We need a cover that keeps gear grease off a torque sensor in a robot's wrist joints, 1,200 a year. The gear's output face is z 0, positive into the gear.

- Gear: 64 mm bore, 2.4 mm deep to a thin diaphragm that flexes and mustn't be touched; the opening in it is 42.8 mm. On a 74 mm circle, six M3 screws at 30, 90, 150° and so on run through to the sensor; six M2.5 threads between them are free for the cover.
- Sensor: face at z -6, with a 79.96 mm rim 1.7 mm deep and a 3 mm dowel at 15° on the same circle, 4 mm proud. Only the rim outside 66 mm may be touched. Inside 49 mm, keep 4.5 mm clear for its board.
- Motor shaft: 22 mm nose, coned from z 9 to 11.8, up to 3,750 rpm, with a 22 x 28 seal 3.7 mm high.
- Cable tube: 19.05 mm end, z 1 to 8, 15 mm bore; its liner's flare is 16.4 mm wide, 0.5 thick.
- Wave generator: starts at z 18.5.
- Housing: turns round the cover, with an 83 mm bore from z -9 to -6.

The joint passes 50 Nm at peak.

The cover is clamped between gear and sensor, so the full 50 Nm passes through it. Its rim is a solid 6 mm thick there. Six M3 at 2 Nm clamp about 3.3 kN each, and with friction of 0.15 they hold 6 × 3.3 × 0.15 × 37 = 110 Nm.

I turn it from 6061 bar, since nearly every feature is round and must share one centre. A 63.96 mm pilot centres it in the gear, and a lip 1.5 mm deep fits round the sensor's rim. The underside is hollowed 2 mm out to 66 mm diameter and 5 mm inside 58 mm, so it clears the board and touches only the rim.

A groove 0.75 mm deep holds a 1 mm O-ring against the gear's face. The central boss carries the shaft seal in a 28 mm seat and the tube in a 19 mm press seat. A shallow recess under the tube's end traps the liner's flare. Six sunk M2.5 screws hold the cover on the gear before the joint meets its sensor.

The model, in build123d:

```python
"""Output cover 17. Here z 0 is the joint's output seam, and the gear's output face lies at z 15; positive is into the gear."""

from math import cos, dist, radians, sin
from types import SimpleNamespace as Sizes
from build123d import *

CLASS = {
    "L": Sizes(journal=35, race=38.5, bearing_d=47, seal_d=42, end=33, flats=31.6, nose=30, nose_seal_d=37, code_seat=31, bore=27, rotor_seat=38,
               tube_d=26, tube_bore=22, tube_end=25, tube_bearing_d=32, brake_h=20, tracks=(28.8, 18.4), encoder_half=35, encoder_screw=(33, 27),
               post=5, post_pcd=94, table=(2, 18.5, -47.5, -11), pad_long=24, board_d=98, board_flat=38, spacer_pcd=90, gauge_d=68, gauge_pcd=60,
               spacer_angles=(75, 285, 165), clip=(31.3, 1.6, 1.5, 3.7, 2.6), wells=(0, 30, 90, 150, 180, 210, 270, 330), cover_screw=3, preload=(6, 0.5, 1.6, 280)),
    "S": Sizes(journal=25, race=28.8, bearing_d=37, seal_d=32, end=24, flats=22.6, nose=22, nose_seal_d=28, code_seat=22, bore=19, rotor_seat=28,
               tube_d=18, tube_bore=15, tube_end=17, tube_bearing_d=23, brake_h=15, tracks=(24.3, 13.5), encoder_half=26.5, encoder_screw=(25, 21),
               post=3, post_pcd=70, table=(1, 14.5, -37.3, -11), pad_long=18, board_d=80, board_flat=29, spacer_pcd=70, gauge_d=49, gauge_pcd=41,
               spacer_angles=(75, 285, 180), clip=(22.9, 1.3, 1.2, 3, 1.7), wells=(30, 90, 150, 210, 270, 330), cover_screw=2.5, preload=(4, 0.4, 1.9, 95)),
}
BEARING_WIDTH = 7
TUBE_BEARING_WIDTH = 4
SEAL_WIDTH = 4
SHIELD_THICK = 6
BOARD = 1.6
FIT = 0.04
LEAD_IN = 0.4
WINDING_GAP = 2.5
GEAR_SCREWS = 12
KEY_ANGLE = 165
RIM_DOWEL_ANGLE = 15
COVER_LIP, COVER_PILOT, COVER_CORD, COVER_GROOVE = (1.1, 1.5), 1.5, 1, (1.6, 0.75)  # the output cover's lip round the sensor (wall, height), its pilot in the reducer, its O-ring and groove (wide, deep)
SEAL_CONE = (2, 2.8)
SEAL_BODY = 3.7
LINER = 0.5
LINER_FLARE = 1.4
GAUGE_ROOM = 6
BOARD_GAP = 8
BRIDGE_GAP = 15
CODE_ROOM = 10
COVER_ROOF, TUBE_SEAT, NOSE_SEAL_AT = 5, (7, 14), 16  # all heights over the sensor's hub
SINK_SEAT = 1.3


def polar(r, angle):
    return r * cos(radians(angle)), r * sin(radians(angle))


def drive(**given):
    """A drive's catalogue sizes, and the heights of its stack above the output seam."""
    d = Sizes(**given, **vars(CLASS[given["kind"]]))
    d.gear_z = d.hub + GAUGE_ROOM
    d.race_top = d.gear_z + d.flange + d.bearing
    d.gear_top = d.race_top + 1 + d.ring
    d.cam_z, d.cam_stop = d.race_top - 0.5, d.gear_top - 2
    d.cam_seat = d.cam_z - d.clip[1] - d.clip[4]
    d.nose_z = d.hub + NOSE_SEAL_AT - 1
    d.web_top = d.gear_top + d.web
    d.ring_sink = d.gear_screw - 0.6
    d.front_bearing = d.gear_top + 1.5 + SEAL_WIDTH
    d.stack_z = d.web_top + WINDING_GAP + d.turns
    d.stack_top = d.stack_z + d.stack
    d.sleeve_top = d.stack_top + d.turns + 1
    d.brake_z = d.sleeve_top + SHIELD_THICK
    d.rear_bearing = d.brake_z - 3 - BEARING_WIDTH
    d.brake_top = d.brake_z + d.brake_h
    d.sink_z = d.brake_top + CODE_ROOM
    d.encoder_z = d.sink_z - BOARD
    d.board_z = d.sink_z + BOARD_GAP
    d.bridge_z = d.board_z + BOARD + BRIDGE_GAP
    d.tube_top = d.sink_z + SINK_SEAT + TUBE_BEARING_WIDTH
    d.sleeve_r = d.stator_d / 2 + d.sleeve
    d.key_at = polar(d.stator_d / 2, KEY_ANGLE)
    d.land_d, d.seam_d, d.flange_bore = d.gear_d + SEAL_CONE[0], d.gear_d + 9, d.ring_d + 4
    d.cord_d = d.flange_bore + 2 * COVER_CORD
    d.cover_angles = [angle for angle in range(0, 360, 360 // GEAR_SCREWS) if angle not in d.wells]
    return d


DRIVE = {
    32: drive(kind="L", gear_d=142, gear_pcd=132, ring_d=110, ring_pcd=100, gear_screw=5, brake_d=83.5, brake_pcd=76, flange=4, bearing=23, ring=14, cup_d=82, web=11,
              hub=15, hub_d=80, hub_pcd=62, hub_screw=8, pilot=40, rim_d=120, window=16, spoke=7, stator_d=115, stack=26, turns=7, rotor_d=70, ear_pcd=126, ear_screw=4, sleeve=3.5, well=9.5),
    25: drive(kind="L", gear_d=110, gear_pcd=102, ring_d=85, ring_pcd=77, gear_screw=4, brake_d=78, brake_pcd=71, flange=3.5, bearing=19.5, ring=10, cup_d=64, web=9,
              hub=12, hub_d=67, hub_pcd=52, hub_screw=6, pilot=38, rim_d=92, window=10, spoke=5.5, stator_d=94, stack=18, turns=6, rotor_d=56, ear_pcd=103, ear_screw=4, sleeve=4.5, well=9),
    17: drive(kind="S", gear_d=80, gear_pcd=74, ring_d=60, ring_pcd=54, gear_screw=3, brake_d=60, brake_pcd=54, flange=3, bearing=16, ring=6.5, cup_d=44, web=8.5,
              hub=9, hub_d=48, hub_pcd=37, hub_screw=5, pilot=26, rim_d=66, window=7.5, spoke=6, stator_d=68, stack=13, turns=5, rotor_d=40, ear_pcd=77, ear_screw=3, sleeve=4.5, well=7),
}
METRIC = {2: (0.4, 2.4, 3.8, 4.3, 1.5), 2.5: (0.45, 2.9, 4.5, 5, 2), 3: (0.5, 3.4, 5.5, 6, 2.5), 4: (0.7, 4.5, 7, 7.6, 3), 5: (0.8, 5.5, 8.5, 9.2, 4),
          6: (1, 6.6, 10, 11, 5), 8: (1.25, 9, 13, 14, 6)}
FLIP = Rot(180, 0, 0)
CUT = Mode.SUBTRACT


def around(pcd, angles):
    return [polar(pcd / 2, angle) for angle in angles]


def eased(profile, size=LEAD_IN, side=1):
    """An outline of (radius, z) with a chamfer on each outside corner; side -1 for the outline of a hollow."""
    turn = side * sum(a[0] * b[1] - b[0] * a[1] for a, b in zip(profile, profile[1:] + profile[:1]))
    out = []
    for a, p, b in zip(profile[-1:] + profile, profile, profile[1:] + profile[:1]):
        bend = ((p[0] - a[0]) * (b[1] - p[1]) - (p[1] - a[1]) * (b[0] - p[0])) / dist(a, p) / dist(p, b)
        if p[0] > 0 and bend * turn > 0 and abs(bend) > 0.95:
            cut = min(size, 0.4 * dist(a, p), 0.4 * dist(p, b))
            out += [tuple(u + (v - u) * cut / dist(p, q) for u, v in zip(p, q)) for q in (a, b)]
        else:
            out.append(p)
    return out


def steps(*rows):
    """One side of a turned outline, from rows of (diameter, from z, to z)."""
    return [(d / 2, z) for d, *ends in rows for z in ends]


def turned(profile, mode=Mode.ADD, at=Location()):
    face = Face(Wire.make_polygon([(r, 0, z) for r, z in profile]))
    revolve(at * face, Axis(at.position, at.z_axis.direction), mode=mode)


def holes(name, at, spots, d, deep, through=False, tap=0, ream=False, sink=None, cone=False, above=0, pointed=False):
    """A pattern of holes down from the plane `at`. tap: the pitch; sink: (diameter, depth) of a counterbore; cone: its floor is countersunk;
    above: metal that stands over the plane; pointed: it ends in the drill's point."""
    return Sizes(name=name, at=at, spots=spots, d=d, deep=deep, through=through, tap=tap, ream=ream, sink=sink, cone=cone, above=above, pointed=pointed)


def clear(name, at, spots, size, deep, sunk=None, above=0):
    return holes(name, at, spots, METRIC[size][1], deep, True, sink=None if sunk is None else (METRIC[size][3], sunk), above=above)


def hole_profile(h):
    low = -h.deep - 0.5 * h.through
    if h.cone:
        wide, sunk = h.sink
        side = [*steps((wide, h.above, -sunk - 0.4)), (wide / 2 - 1, -sunk - 1), *steps((h.d, (h.d - wide) / 2 - sunk, low))]
    elif h.sink:
        side = steps((h.sink[0], h.above, -h.sink[1]), (h.d, -h.sink[1], low))
    else:
        side = steps((h.d, h.above, low))
    if h.tap:
        side += steps((round(h.d - h.tap + 0.001, 1 if h.d > 3 else 2), low, -h.deep - 3 * h.tap))
    return [(0, h.above), *side, (0, side[-1][1] - 0.3 * h.d * h.pointed)]


def drilled(patterns):
    cuts = []
    for h in patterns:
        hole = Solid.revolve(Face(Wire.make_polygon([(r, 0, z) for r, z in hole_profile(h)])), 360, Axis.Z)
        cuts += [h.at * Pos(x, y) * hole for x, y in h.spots]
    add(cuts, mode=CUT)


def under(z):
    return Pos(0, 0, z) * FLIP


def output_cover_profile(size):
    """Shuts the grease in. It touches the torque sensor on its rim only, and carries the cable tube and the seal on the rotor shaft's nose."""
    d = DRIVE[size]
    lip, web = d.hub - COVER_LIP[1], d.gear_z + COVER_PILOT
    eaves, roof, seat, seat_top, seal = (d.hub + z for z in (2, COVER_ROOF, *TUBE_SEAT, NOSE_SEAL_AT))
    flare, end = seat - LINER - 0.1, seal + SEAL_BODY
    return eased(steps((d.gear_d + 2 * COVER_LIP[0], lip, d.gear_z), (d.flange_bore - FIT, d.gear_z, web), (d.nose_seal_d + 5, web, end),
                       (d.nose_seal_d, end, seal), (d.nose_seal_d - 3, seal, seat_top), (d.tube_d + 1, seat_top, seat), (d.tube_bore + LINER_FLARE + 0.2, seat, flare),
                       (d.tube_bore - 2 * LINER, flare, roof), (d.ring_d - 2, roof, eaves), (d.rim_d, eaves, d.hub), (d.gear_d, d.hub, lip)), 0.3)


def output_cover_holes(size):
    d = DRIVE[size]
    face, seen = under(d.hub), lambda angles: around(d.gear_pcd, [-angle for angle in angles])
    return [clear("joint screws", face, seen(d.wells), d.gear_screw, GAUGE_ROOM), clear("cover screws", face, seen(d.cover_angles), d.cover_screw, GAUGE_ROOM, d.cover_screw + 0.3),
            holes("joint's dowel", face, seen([RIM_DOWEL_ANGLE]), 3, GAUGE_ROOM, True, ream=True)]


size = 17

d, (wide, deep) = DRIVE[size], COVER_GROOVE
with BuildPart() as part:
    turned(output_cover_profile(size))
    turned(steps((d.cord_d + wide, d.gear_z - deep, d.gear_z), (d.cord_d - wide, d.gear_z, d.gear_z - deep)), CUT)
    drilled(output_cover_holes(size))

result = part.part
```
